Closes the rear of a servo motor and carries its rear bearing and encoder. Datum: the face against the housing; plus is rearward, y is up.
- Housing: 86 mm square with recessed corners, bore 76.4 mm; O-ring 74 × 1.5 mm. Screws M3 at (±23.5, ±38), heads below the surface.
- Cover: sits on the back face at +7 mm; its M4 screws pass at (±36.5, ±23).
- Bearing: 28 mm across, from −7.5 to +0.5 mm, sliding, with a spring washer in the 2 mm behind it. Loads 105 N across, 50 N along.
- Winding: leaves 42 mm free inside it.
- Encoder: 19.8 mm pilot; M3 screws at x = ±31.
- Earth: M4 screw, radius 31 mm, at 230°, on bare metal.
- Snap-in connectors, 29.8 mm below and above the axis: openings 15.6 × 6.6 and 9 × 5.4 mm in a 3.5 mm panel.
- 5,000 a year.

A bearing seat, a spigot and thin panels in one piece suit a die casting, here A380, left bare for the earth contact. The seat and the spigot are turned in one chucking, so the bearing runs true to the housing.

The seat is 28.015 mm, which lets the outer ring slide, and its floor at +2.5 mm leaves the washer its 2 mm. A boss 35 mm across carries the seat forward to −9.5 mm, where the winding leaves it room, so the bearing is held over its full width.

Between boss and spigot the plate is cored out to a 3.5 mm web, which is also the panel the connectors need. Six ribs, 2.5 mm thick at the edge, tie boss to spigot, and local bosses give the encoder and earth screws full thread.

The O-ring groove is 74 mm at its floor, so a 1.5 mm cord sits in 1.2 mm, squeezed by 20%. Counterbores 3.3 mm deep sink the M3 heads.

CAD program (FreeCAD, mm):

```python
"""Rear plate."""

import math
import FreeCAD as App
import Part
from FreeCAD import Vector

FLANGE_W = 87.5
FLANGE_T = 8
BODY_HALF, TOP_HALF, SIDE_HALF = 43, 28.5, 29  # half the size across the flats, and half the width of the top and side lobes
LOBE_R, RECESS_R = 4, 5
HOUSING_L, PLATE_T, PLATE_PARTING = 79.5, 7, 2
STOCK = 0.6
EDGE_DRAFT = 1.5
CORE_DRAFT = 3
CAST_FILLET = 1.2
RIB_T, RIB_ROOT_R = 2.5, 0.6
POCKET_R = 2
LEAD_IN = 0.5
SPIGOT_D = 76.35
SPIGOT_INSIDE_D = 69.6
SPIGOT_L = 5
O_RING_BORE = 74
O_GROOVE_W = 2
PLATE_SCREW_X, PLATE_SCREW_Y, PLATE_SINK_D, PLATE_SINK = 23.5, 38, 6, 3.3
COVER_SCREW_X = 36.5
COVER_SCREW_Y = 23
M4_CLEAR = 4.5
M3_CLEAR = 3.4
REAR_BEARING = (12, 28, 8, 17.1)
REAR_BEARING_AT = 80
REAR_SEAT_D = 28.015
REAR_BOSS_D, REAR_BOSS_L, PLATE_WEB, PLATE_RIB_TOP, PLATE_BORE_D = 35, 9.5, 3.5, -2, 20
WAVE_ROOM = 2
PLATE_RIBS, EARTH_ANGLE, STUD_R, STUD_BOSS_D = (0, 50, 130, 180, 230, 310), 230, 31, 8
PHASE_CONNECTOR = dict(angle=270, ways=3, pitch=4.2, floor=7, rim=16.5, plug=10, contact=1.6)
THERMAL_CONNECTOR = dict(angle=90, ways=2, pitch=3, floor=4, rim=10.5, plug=7, contact=1)
CONNECTOR_R = 29.8
CONNECTOR_PLAY = 0.1
WINDOW_R = 2
WINDOW_DEPTH = 5
CAVITY_WALL = 0.4
SHROUD_WALL = 0.7
ARM_T = 0.7
ARM_GAP = 0.7
PLATE_AT = FLANGE_T + HOUSING_L
REAR_BEARING_END = REAR_BEARING_AT + REAR_BEARING[2]
REAR_SEAT_FLOOR = REAR_BEARING_END + WAVE_ROOM - PLATE_AT


def slope(angle):
    return math.tan(math.radians(angle))


def polar(r, angle):
    return r * math.cos(math.radians(angle)), r * math.sin(math.radians(angle))


def corners(x, y):
    return [(x, y), (-x, y), (-x, -y), (x, -y)]


def closed_wire(points, centres):
    """A closed wire through the points; an edge with a centre is an arc, one without is straight."""
    edges = []
    for start, end, centre in zip(points, points[1:] + points[:1], centres):
        if centre is None:
            edges.append(Part.LineSegment(start, end).toShape())
        else:
            a, b = start - centre, end - centre
            middle = centre + (a + b).normalize() * a.Length
            edges.append(Part.Arc(start, middle, end).toShape())
    return Part.Wire(edges)


def rounded_polygon(points, radii):
    """A polygon with a radius at each corner, 0 for a sharp one."""
    path, centres = [], []
    for k, (point, radius) in enumerate(zip(points, radii)):
        if radius:
            back = (points[k - 1] - point).normalize()
            ahead = (points[(k + 1) % len(points)] - point).normalize()
            half = back.getAngle(ahead) / 2
            reach = radius / math.tan(half)
            path += [point + back * reach, point + ahead * reach]
            centres += [point + (back + ahead).normalize() * (radius / math.sin(half)), None]
        else:
            path.append(point)
            centres.append(None)
    return closed_wire(path, centres)


def half_section(points, rounded=(), radius=CAST_FILLET):
    """A section to revolve, from (r, z) points; those whose numbers are in rounded get the radius."""
    radii = [radius if k in rounded else 0 for k in range(len(points))]
    return Part.Face(rounded_polygon([Vector(r, 0, z) for r, z in points], radii))


def revolve(section):
    return section.revolve(Vector(0, 0, 0), Vector(0, 0, 1), 360)


def cross_points(side, top, bottom, lobe_x, lobe_y):
    """The corners of the body's section: a square with its four corners recessed."""
    right = [(lobe_x, -bottom), (lobe_x, -lobe_y), (side, -lobe_y), (side, lobe_y), (lobe_x, lobe_y), (lobe_x, top)]
    return right + [(-x, y) for x, y in reversed(right)]


RECESS_CORNERS = (1, 4, 7, 10)


def cross_section(z):
    """The body's outline at a level, narrowed by the draft from the parting."""
    inset = abs(z - PLATE_PARTING) * slope(EDGE_DRAFT)
    sizes = [size - inset for size in (BODY_HALF, BODY_HALF, BODY_HALF, TOP_HALF, SIDE_HALF)]
    points = [Vector(x, y, z) for x, y in cross_points(*sizes)]
    radii = [RECESS_R + inset if k in RECESS_CORNERS else LOBE_R - inset for k in range(len(points))]
    return rounded_polygon(points, radii)


def pocket_side(inner_r, outer_r, angle, side, boss, z, inset):
    """Points and arc centres of a pocket's outline along one rib, from the inner circle outward."""
    y = RIB_T / 2 + POCKET_R
    wall = RIB_T / 2 + inset
    x = math.sqrt((inner_r + POCKET_R) ** 2 - y ** 2)
    centre = Vector(x, y, 0)
    points = [centre * ((inner_r + inset) / (inner_r + POCKET_R)), Vector(x, wall, 0)]
    centres = [centre, None]
    if boss:
        stud, boss_r = Vector(STUD_R, 0, 0), STUD_BOSS_D / 2
        x = STUD_R - math.sqrt((boss_r + POCKET_R) ** 2 - y ** 2)
        centre = Vector(x, y, 0)
        points += [
            Vector(x, wall, 0),
            stud + (centre - stud) * ((boss_r + inset) / (boss_r + POCKET_R)),
            Vector(STUD_R, boss_r + inset, 0),
        ]
        centres += [centre, stud, None]
        y, wall = boss_r + POCKET_R, boss_r + inset
    x = math.sqrt((outer_r - POCKET_R) ** 2 - y ** 2)
    centre = Vector(x, y, 0)
    points += [Vector(x, wall, 0), centre * ((outer_r - inset) / (outer_r - POCKET_R))]
    centres.append(centre)

    c, s = polar(1, angle)

    def place(p):
        return Vector(p.x * c - side * p.y * s, p.x * s + side * p.y * c, z)

    return [place(p) for p in points], [None if p is None else place(p) for p in centres]


def cored_pockets(inner_r, outer_r, ribs, z, floor, bosses=()):
    """The cored pockets of an end shield, between its ribs and bosses."""
    cores = []
    for first, second in zip(ribs, ribs[1:] + ribs[:1]):
        sections = []
        for level in (z, floor):
            inset = abs(level - z) * slope(CORE_DRAFT)
            out, out_centres = pocket_side(inner_r, outer_r, first, 1, first in bosses, level, inset)
            back, back_centres = pocket_side(inner_r, outer_r, second, -1, second in bosses, level, inset)
            axis = Vector(0, 0, level)
            sections.append(closed_wire(out + back[::-1], out_centres + [axis] + back_centres[::-1] + [axis]))
        core = Part.makeLoft(sections, True, True)
        cores.append(core.makeFillet(CAST_FILLET, [e for e in core.Edges if abs(e.CenterOfMass.z - floor) < 0.01]))
    return cores


def spigot_points(face, way):
    """The turned outline of a spigot with its O-ring groove, from the face outward."""
    r, land = SPIGOT_D / 2, (SPIGOT_L - O_GROOVE_W) / 2
    steps = [(r, 0), (r, land), (O_RING_BORE / 2, land), (O_RING_BORE / 2, land + O_GROOVE_W), (r, land + O_GROOVE_W), (r, SPIGOT_L - LEAD_IN), (r - LEAD_IN, SPIGOT_L)]
    return [(radius, face + way * z) for radius, z in steps]


def plate_casting():
    """The rear plate as it leaves the die, with stock on its fitting faces."""
    spigot, tip, top, floor = SPIGOT_D / 2 + STOCK, -SPIGOT_L - STOCK, -REAR_BOSS_L - STOCK, PLATE_T - PLATE_WEB
    inside, boss, seat, bore = SPIGOT_INSIDE_D / 2, REAR_BOSS_D / 2, REAR_SEAT_D / 2 - 0.3, PLATE_BORE_D / 2 - STOCK
    lean, back = slope(CORE_DRAFT), PLATE_T + STOCK
    rib_inner, rib_outer, waist = boss + (PLATE_RIB_TOP - top) * lean, inside - (PLATE_RIB_TOP - tip) * lean, REAR_SEAT_FLOOR - STOCK
    upper = Part.makeLoft([cross_section(PLATE_PARTING), cross_section(back)], True, True)
    lower = Part.makeLoft([cross_section(PLATE_PARTING), cross_section(-STOCK)], True, True)
    root = [(0, 0), (spigot + 2, 0), (spigot + 2, -STOCK), (spigot + 0.1, -STOCK)]
    turned = revolve(half_section([*root, (spigot - 0.1, tip), (inside, tip), (rib_outer, PLATE_RIB_TOP), (rib_inner, PLATE_RIB_TOP), (boss, top), (0, top)], [3, 6, 7], RIB_ROOT_R))
    casting = upper.fuse(lower).fuse(turned).removeSplitter()
    for core in cored_pockets(rib_inner + RIB_ROOT_R + 0.1, rib_outer - RIB_ROOT_R - 0.1, PLATE_RIBS, PLATE_RIB_TOP, floor, bosses=(0, 180, EARTH_ANGLE)):
        casting = casting.cut(core)
    return casting.cut(revolve(half_section([(0, top), (seat, top), (seat - 0.65, waist), (bore - 0.1, waist), (bore + 0.3, back), (0, back)], [2], 0.8)))


PLATE_SEAT = [(REAR_SEAT_D / 2 + LEAD_IN, -REAR_BOSS_L), (REAR_SEAT_D / 2, LEAD_IN - REAR_BOSS_L), (REAR_SEAT_D / 2, REAR_SEAT_FLOOR), (PLATE_BORE_D / 2, REAR_SEAT_FLOOR), (PLATE_BORE_D / 2, PLATE_T)]


def window_size(connector):
    """Length and width of a connector's panel cut-out."""
    pitch = connector["pitch"]
    return connector["ways"] * pitch + 2 * (ARM_GAP + ARM_T + CONNECTOR_PLAY), pitch + 2 * (CAVITY_WALL + SHROUD_WALL + CONNECTOR_PLAY)


def hole(x, y, radius, depth=2 * PLATE_T + REAR_BOSS_L):
    """A drill at (x, y), to a depth below the back of the plate."""
    return Part.makeCylinder(radius, depth + 1, Vector(x, y, PLATE_T - depth))


far, clear = FLANGE_W, REAR_BOSS_D / 2 + 3
plate = plate_casting()
# front face, spigot and the end of the boss
front = [(far, 0), *spigot_points(0, -1), (clear, -SPIGOT_L), (clear, -REAR_BOSS_L), (0, -REAR_BOSS_L), (0, -far), (far, -far)]
plate = plate.cut(revolve(half_section(front)))
plate = plate.cut(Part.makeBox(2 * far, 2 * far, far, Vector(-far, -far, PLATE_T)))
plate = plate.cut(revolve(half_section([(0, -REAR_BOSS_L), *PLATE_SEAT, (0, PLATE_T)])))

tools = []
for x, y in corners(PLATE_SCREW_X, PLATE_SCREW_Y):
    tools.append(hole(x, y, M3_CLEAR / 2))
    tools.append(hole(x, y, PLATE_SINK_D / 2, PLATE_SINK))
for x, y in corners(COVER_SCREW_X, COVER_SCREW_Y):
    tools.append(hole(x, y, M4_CLEAR / 2))
# tapped holes for the encoder and for the earth screw
for angle in (0, 180):
    tools.append(hole(*polar(STUD_R, angle), 3 / 2))
tools.append(hole(*polar(STUD_R, EARTH_ANGLE), 4 / 2))
# cut-outs for the connectors of the winding and of the thermal switch
for connector in (PHASE_CONNECTOR, THERMAL_CONNECTOR):
    x, y = polar(CONNECTOR_R, connector["angle"])
    length, width = window_size(connector)
    points = [Vector(x + dx, y + dy, PLATE_T - WINDOW_DEPTH) for dx, dy in corners(length / 2, width / 2)]
    window = Part.Face(rounded_polygon(points, [WINDOW_R] * 4))
    tools.append(window.extrude(Vector(0, 0, WINDOW_DEPTH + 1)))
for tool in tools:
    plate = plate.cut(tool)

result = plate.removeSplitter()
Part.show(result)
```
